Two posts hold up the front corners of a mower's sheet-metal top cover. Each stands on a frame rail 40 mm wide, and the cover's underside is 132 mm above the rail.

One M6 bolt, with a washer 18 across and 1.6 thick under its head, comes down through the 2 mm cover and the post into a blind rivet nut in the rail's 2 mm wall. That nut's flange, 13 in diameter and 1.5 high, stands proud of the rail at the post's centre. The bolt is tightened hard enough that vibration from a petrol engine does not loosen it, and the post takes that force. There is no other load beyond a hand leaning on the cover. 1,200 a year; it stands in the open.

The bolt holds everything in line, so the post need only be a spacer that does not crush or rock. I saw it from 20 × 20 × 2 square tube in S235, 132 long, with no holes and no welding.

The inside is 16 across. That clears the rivet nut's 13 mm flange, so the post stands on the rail itself and not on the nut. A thick-walled round spacer bored for M6 would sit on that flange and rock.

Its section is about 135 mm². Even 6 kN from the bolt gives only some 45 MPa. The rail is weaker than the post: nothing presses on the nut's flange, so the bolt pulls the nut up against the 2 mm wall, and about 6 kN dishes it. So I have the bolt tightened to only 4 N m, which is about 3.3 kN, and medium thread locker keeps it from working loose. The 20 mm foot stays well inside the 40 mm rail. The sawn ends are square, and their burrs are tumbled off before coating.

The part in OpenSCAD (millimetres):

```openscad
// Cover post. Its M6 bolt goes in with medium thread locker, to 4 N m: much more would dish the rail's wall.

$fn = 96;

RAIL_TOP = 343;
RAIL_WALL = 2;
RAIL_R = 3;
BOX_Z = 294;
BOX_H = 183;
COVER_T = 2;
COVER_TOP = BOX_Z + BOX_H;
POST_W = 20;

module rounded_rectangle(w, h, r) {
    offset(r = r)
        square([w - 2 * r, h - 2 * r], center = true);
}

module box_tube(w, h, wall, r) {
    difference() {
        rounded_rectangle(w, h, r);
        rounded_rectangle(w - 2 * wall, h - 2 * wall, r - wall);
    }
}

POST_L = COVER_TOP - COVER_T - RAIL_TOP;

linear_extrude(height = POST_L)
    box_tube(POST_W, POST_W, RAIL_WALL, RAIL_R);
```
